- The front wall of an oil-filled box on a dredging robot. All oil lines and leads to the moving head cross it.
- Datum: middle of the bottom edge; x to the right, seen from behind.
- Side panels end at x = ±272. The wall is 143 high. Inside, a floor takes the lowest 4 mm and a rim the top 15.
- Nine bulkhead unions M20, with nuts 27 across flats inside, and three glands M12.
- Four hoses serve lift cylinders with ports at x = ±157 and ±193; two serve a pump motor with ports at ±42, behind a central riser pipe; two serve an auger, clamped near x = 300 and lower down. The ninth union lets water in to a pressure compensator.
- Leads go to lamps at x = ±80 and a camera in the middle.
- Oil at most 0.35 bar above the water.
- We build 30 a year.

Pressure asks little here: between floor and rim the wall spans 124 mm, and 0.5 x 0.035 x (124/4)² = 17 MPa in 4 mm sheet. S235, laser-cut with all its holes, is enough, and it is welded in flat.

The work is in placing the holes. The lift unions stand straight behind their ports, at ±157 and ±193 and 60 up. The nuts measure 31 over their corners, so 36 between centres still clears. The pump's unions are at ±130, wide of the riser. On the same level they would be only 27 from the lift's and the nuts would clash, so they sit 90 up.

The auger's pair is stepped, at 222 and 250 across and 95 and 60 up, towards its clamp. The water inlet is in the middle. Leads pass at -70, -42 and 70, either side of it.

Holes are 0.5 over the threads. The highest nut stays about 17 below the rim.

The model, in FreeCAD:

```python
"""Box front wall, seen from behind. y is the height over the ground under the robot: the wall's bottom edge lies at y = 335."""

import FreeCAD as App
import Part
from FreeCAD import Vector

SIDES = (-1, 1)
GLAND_PLAY = 0.5
BOX_T = 4
BOX_Z = 335
BOX_TOP = 478
SEAM_X = 272
ARM_X = 175
HOLDING_PORT_Y = 18
LIFT_HOLES = [(s * ARM_X + e * HOLDING_PORT_Y, 395) for s in SIDES for e in SIDES]
PUMP_HOLES, AUGER_HOLES, SEA_HOLE = [(s * 130, 425) for s in SIDES], [(222, 430), (250, 395)], (0, 425)
FRONT_HOSE_HOLES = [*LIFT_HOLES, *PUMP_HOLES, *AUGER_HOLES, SEA_HOLE]
FRONT_LEAD_HOLES = [(x, 425) for x in (-70, -42, 70)]  # left lamp, camera, right lamp
width = 2 * SEAM_X
low = BOX_Z
high = BOX_TOP
holes = [*[(place, 20) for place in FRONT_HOSE_HOLES], *[(place, 12) for place in FRONT_LEAD_HOLES]]

wall = Part.makeBox(width, high - low, BOX_T, Vector(-width / 2, low, 0))
for (x, y), thread in holes:
    wall = wall.cut(Part.makeCylinder((thread + GLAND_PLAY) / 2, BOX_T + 2, Vector(x, y, -1)))

result = wall
Part.show(result)
```
